An underwater vehicle has a horizontal titanium deck, 8 mm thick, between two upright plastic side plates, 20 mm thick. A piece in the corner above the deck joins the two on each side. Lengths count from midships, aft positive.

- Through the side plate come five countersunk M8 × 35 screws, at −123, −68, −13, 42 and 97, 8 mm above the deck.
- Through the deck, four M6 × 35 screws reach a threaded bar below it, at −150, −40, 15 and 125, 10 mm in from the side plate.
- Ribs cross the deck 181 mm either side of midships. Foam leaves a room 22 mm wide and 26 mm high, screw heads included.
- In a rolling lift, up to 1 kN passes between deck and side plate.
- Sea water; 40 pieces a year.

At 1 kN over five screws, each carries 200 N, so threads and room set the size, not strength. A sawn flat bar of 20 × 16 mm, 340 mm long, is enough.

The 20 mm side lies across the vehicle. An M8 × 35 screw has 15 mm left after the side plate, and all of it finds thread. The 16 mm height puts that thread in the middle, with 4 mm of metal above and below. An M6 head on top reaches 22 mm, inside the 26 mm room.

The M6 screws pass through plain 6.6 mm holes and clamp rail and deck to the bar below. They cross the direction of the M8 threads but lie at least 27 mm from them along the bar, so the holes never meet.

Titanium grade 2 matches the deck, so no galvanic couple forms between them, and it weighs little more than half as much as steel.

CAD program (FreeCAD, mm):

```python
"""Deck rail. y runs aft, with midships at 575; z runs up, with the deck's top face at 368."""

import FreeCAD as App
import Part
from FreeCAD import Vector

MID_Y = 575  # midships
DECK_Z = 368
RAIL_W = 20
DECK_RAIL_H = 16
RAIL_SCREWS = [(452 + 55 * k, DECK_Z + DECK_RAIL_H / 2) for k in range(5)]
DECK_RAIL_Y = (425, 535, 590, 700)
CLEAR = {2.5: 2.9, 3: 3.4, 4: 4.5, 5: 5.5, 6: 6.6, 8: 9, 12: 13.5, 16: 16.5}
X = Vector(1, 0, 0)
Z = Vector(0, 0, 1)


def drilled(spots, d):
    return [Part.makeCylinder(d / 2, DECK_RAIL_H + 2, Vector(0, y, DECK_Z - 1), Z) for y in spots]


def threaded(spots, m):
    """Threads right through."""
    return [Part.makeCylinder(m / 2, RAIL_W + 2, Vector(-RAIL_W / 2 - 1, y, z), X) for y, z in spots]


def bar_along_y(y0, y1, z0, height):
    return Part.makeBox(RAIL_W, y1 - y0, height, Vector(-RAIL_W / 2, y0, z0))


rail = bar_along_y(MID_Y - 170, MID_Y + 170, DECK_Z, DECK_RAIL_H)
rail = rail.cut(threaded(RAIL_SCREWS, 8))
rail = rail.cut(drilled(DECK_RAIL_Y, CLEAR[6]))

result = rail
Part.show(result)
```
